Closing a drone's slide-in battery and filling the hole in the body's tail are this part's two jobs. In mm, x left, y aft, z up from the ground midway between the rotors, it is welded by ultrasound to a tray 28.6 wide at z 31.6, from y −17.7, runs under rails at z 45.05, and continues the body's skin between a shell ending at y 62.3 and y 66: side arc (21.6, −80), (20.9, 0), (16.2, 72), back arc in y, z (72, 45.4), (10, 48.7), (−42, 47.4). Inside are a board, top at z 31.6, y −16.5 to 1.5, with an 11 wide power socket facing forward up to z 36.6, a micro-USB B socket at +x, y −7.5 and a lamp at (−5.6, −3.8), and a cell from y 4.5 to 58.5, top z 42.6, that swells by 1 and has 1.5 foam on its ends; a hand draws the pack by this part and the tray's thumb pad, which ends at y 69; 100,000 yearly.

Lid and tail cap are one ABS moulding, so the pull of a hand goes straight into the case without a joint. It is drawn upward, with the case's walls and ceiling about 1 mm thick. The tail cap is wider and higher than the case. With the case's room alone inside it, its sides would be solid, about 3.3 mm through, and its top 2.3 mm, so the visible skin would sink there and the moulding would cool slowly. The room therefore widens between y 63.7 and 64.4, out to x ±15.3 and up to z 44.8, which leaves walls of 1 to 1.4 mm. Only where the two ribs behind the rear cross wall pass does the top stay 2.3 mm thick, for a width of 2 mm each. The wider room is open below, so it breaks the weld to the tray for 1 mm on each side.

The top lies at z 44.8, 0.25 mm under the rails. That puts the ceiling at 43.8 and leaves the cell 1.2 mm to swell.

Two cross walls 1.2 mm thick stand 1.1 mm from the cell's ends. They squeeze the 1.5 mm foam by 0.4 mm and hold the cell lengthways without hard contact. Each has a lead-in for the foam and two ribs behind it. Four more ribs end 0.05 mm above the board and keep it down when a plug is pulled.

Notches open at the lower edge clear both sockets, so the mould needs no side cores. A 1.5 mm hole shows the charge lamp. At the tail a 22 mm wide ledge reaches y 69, above the thumb pad, for a pinch grip.

The part in CadQuery (millimetres):

```python
"""Pack lid."""

import math
import cadquery as cq

DRAFT = 0.6  # bosses, ribs and core pins
CORNER_R = 0.6
SEAM = 28.5
TAIL, BAY_MOUTH = 66, 62.3
PLAN = [(21.6, -80), (20.9, 0), (16.2, 72)]  # the flank at the seam is the arc through these
SPINE = [(72, 45.4), (10, 48.7), (-42, 47.4)]  # the back is the arc through these
SPINE_R = 1.6
BLADE_Z = 34.1
PLUG_W = 11
PACK_HALF, PACK_FRONT, PACK_Z, PACK_SEAM, PACK_WALL = 14.3, -17.7, (SEAM + 0.1, 44.8), 31.6, 1
NOSE_CHAMFER = 1.5
CAP_Y = BAY_MOUTH + 0.25
CELL, CELL_Y, CELL_BED = (25, 54, 12), 31.5, (22, 45, 1)  # it lies on foam tape, with 1.2 above it to swell
CELL_Z, CELL_ENDS = PACK_Z[0] + PACK_WALL + CELL_BED[2], (CELL_Y - CELL[1] / 2, CELL_Y + CELL[1] / 2)
CUSHION_GAP = 1.1
BULKHEAD_T = 1.2
TAB_Z = CELL_Z + 4
USB_Y = -7.5
CHARGE_LAMP_AT = (-5.6, -3.8)
HOLD_DOWNS = [(11.8, -14), (12.1, -1)]  # the lid's ribs over the board's sides
USB_NOTCH = ((12.5, 16), (USB_Y - 4.3, USB_Y + 4.3))
LATCH_W = 18
GRIP_END = TAIL + 3


def slope(degrees):
    return math.tan(math.radians(degrees))


def rib(xs, ys, tip, root, draft=DRAFT):
    """A rib or a pocket's steel along z: xs by ys at the tip, growing toward the root."""
    grow = abs(root - tip) * slope(draft)
    width, depth = abs(xs[1] - xs[0]), abs(ys[1] - ys[0])
    return (
        cq.Workplane("XY", origin=(sum(xs) / 2, sum(ys) / 2, tip))
        .rect(width, depth)
        .workplane(offset=root - tip)
        .rect(width + 2 * grow, depth + 2 * grow)
        .loft(ruled=True)
    )


def pair(solid):
    """A feature and its mirror image on the other side."""
    return solid.union(solid.mirror("YZ"))


def prism(points, half):
    """An outline on the YZ plane, drawn out to both sides."""
    return cq.Workplane("YZ").polyline(points).close().extrude(half, both=True)


def hollow_corners(shape, xs, ys, zs, least=60):
    """The hollow edges at which the surface turns by over least degrees, with their middles in the given spans."""
    found = []
    for edge in shape.Edges():
        middle = edge.positionAt(0.5)
        if not all(low <= value <= high for value, (low, high) in zip(middle.toTuple(), (xs, ys, zs))):
            continue
        faces = edge.ancestors(shape, "Face").Faces()
        if len(faces) != 2:
            continue
        normal, other = [face.normalAt(middle) for face in faces]
        # out of one face and into the other: this stays in the material only at a hollow edge
        if math.degrees(normal.getAngle(other)) > least and shape.isInside(middle + (normal - other) * 0.01):
            found.append(edge)
    return found


def flank_plan(plane, inset):
    """The body's plan at one height, added to the plane's pending wires."""
    (x0, y0), (x1, y1), (x2, y2) = [(x - inset, y) for x, y in PLAN]
    return (
        plane.moveTo(x0, y0)
        .threePointArc((x1, y1), (x2, y2))
        .lineTo(-x2, y2)
        .threePointArc((-x1, y1), (-x0, y0))
        .close()
    )


def behind(y):
    """All behind an end face at y, which leans in from the seam for draft."""
    return prism([(y - 0.45, 3), (90, 3), (90, 54), (y - 0.45, 54), (y, SEAM)], 30)


def skin():
    """The body's back and flanks above the seam, as one solid."""
    flank = flank_plan(cq.Workplane("XY", origin=(0, 0, SEAM)), 0)
    flank = flank_plan(flank.workplane(offset=52 - SEAM), 0.8).loft(ruled=True)
    body = (
        cq.Workplane("YZ")
        .moveTo(*SPINE[0])
        .threePointArc(SPINE[1], SPINE[2])
        .lineTo(SPINE[2][0], SEAM)
        .lineTo(SPINE[0][0], SEAM)
        .close()
        .extrude(30, both=True)
        .intersect(flank)
    )
    shoulders = [e for e in body.edges().vals() if e.Length() > 60 and e.Center().z > 46]
    return body.newObject(shoulders).fillet(SPINE_R)


def nose_corners(inset, tip, root):
    """The steel that chamfers both corners of the pack's nose."""
    corner = (
        rib((-inset, 5), (-5, 5), tip, root)
        .rotate((0, 0, 0), (0, 0, 1), -45)
        .translate((PACK_HALF - NOSE_CHAMFER / 2, PACK_FRONT + NOSE_CHAMFER / 2, 0))
    )
    return pair(corner)


def pack_room(floor, open_end):
    return rib((PACK_WALL + 0.15 - PACK_HALF, PACK_HALF - PACK_WALL - 0.15), (PACK_FRONT + PACK_WALL + 0.15, TAIL - 1.5), floor, open_end)


BULKHEADS = [(CELL_ENDS[0] - CUSHION_GAP - BULKHEAD_T, CELL_ENDS[0] - CUSHION_GAP), (CELL_ENDS[1] + CUSHION_GAP, CELL_ENDS[1] + CUSHION_GAP + BULKHEAD_T)]


def make_pack_lid():
    ceiling = PACK_Z[1] - PACK_WALL
    lid = (
        skin()
        .intersect(prism([(CAP_Y, PACK_SEAM), (80, PACK_SEAM), (80, 50), (CAP_Y + 0.2, 50)], 30))
        .cut(behind(TAIL))
    )
    case = (
        rib((0.13 - PACK_HALF, PACK_HALF - 0.13), (PACK_FRONT + 0.13, CAP_Y + 1), PACK_Z[1], PACK_SEAM)
        .faces(">Z")
        .edges("|Y")
        .fillet(CORNER_R)  # small, so that these edges strike the bevels at the foot of the bay's sides if the pack is put in upside down
    )
    lid = (
        lid.union(case)
        .cut(nose_corners(0, PACK_SEAM - 0.1, PACK_Z[1] + 0.1))
        .cut(prism([(PACK_FRONT - 1, PACK_Z[1] - 1.8), (PACK_FRONT + 1.8, PACK_Z[1] + 1), (PACK_FRONT - 1, PACK_Z[1] + 1)], 20))
    )
    # a ledge for the finger over the latch's pad: a pinch frees the pack and draws it
    lid = lid.union(prism([(TAIL - 0.5, PACK_SEAM), (GRIP_END, PACK_SEAM), (GRIP_END - 0.05, PACK_SEAM + 2.8), (GRIP_END - 1.1, PACK_SEAM + 2.8), (GRIP_END - 1.3, PACK_SEAM + 1.4),
                           (TAIL - 0.5, PACK_SEAM + 1.4)], LATCH_W / 2 + 2))

    room = pack_room(ceiling, PACK_SEAM - 1).cut(nose_corners(PACK_WALL, PACK_SEAM - 1, ceiling))
    for x, y in HOLD_DOWNS:
        room = room.cut(pair(rib((x, 15), (y - 0.5, y + 0.5), PACK_SEAM + 0.05, PACK_Z[1])))  # hold the board down
    for ys, tip, way in ((BULKHEADS[0], TAB_Z + 0.6, -1), (BULKHEADS[1], PACK_SEAM + 0.2, 1)):  # bulkheads with a lead-in, each backed by two ribs
        face, behind_it = ys[::way]
        lead_in = prism([(face - way, tip - 1), (face + 1.3 * way, tip - 1), (face - way, tip + 3)], 20)
        room = room.cut(rib((-15, 15), ys, tip, PACK_Z[1]).cut(lead_in))
        room = room.cut(pair(rib((4, 5), (behind_it - 0.3 * way, behind_it + 4 * way), TAB_Z + 1, PACK_Z[1])))
    lid = lid.cut(room)

    hollow = hollow_corners(lid.val(), (-PACK_HALF + 0.5, PACK_HALF - 0.5), (PACK_FRONT, TAIL - 1), (PACK_SEAM, ceiling + 0.1))
    lid = lid.newObject([edge for edge in hollow if edge.Length() > 2.5]).fillet(CORNER_R)

    for xs in ((-15.3, -5.5), (-3.5, 3.5), (5.5, 15.3)):  # the tail cap is cored wider and higher than the case, clear of the rear bulkhead's ribs
        lid = lid.cut(rib(xs, (CAP_Y + 1.15, TAIL - 1.6), PACK_Z[1], PACK_SEAM - 1))
    lid = lid.cut(rib((-PLUG_W / 2 - 0.2, PLUG_W / 2 + 0.2), (-20, PACK_FRONT + 2), BLADE_Z + 2.7, PACK_SEAM - 1, 3))
    lid = lid.cut(rib(*USB_NOTCH, PACK_SEAM + 3.4, PACK_SEAM - 1, 3))  # micro-USB B
    high = PACK_WALL + 0.2
    lamp = cq.Solid.makeCone(1.5 / 2, 1.5 / 2 + high * slope(DRAFT), high, cq.Vector(*CHARGE_LAMP_AT, ceiling - 0.1))
    return lid.cut(cq.Workplane(obj=lamp))


result = make_pack_lid()
```
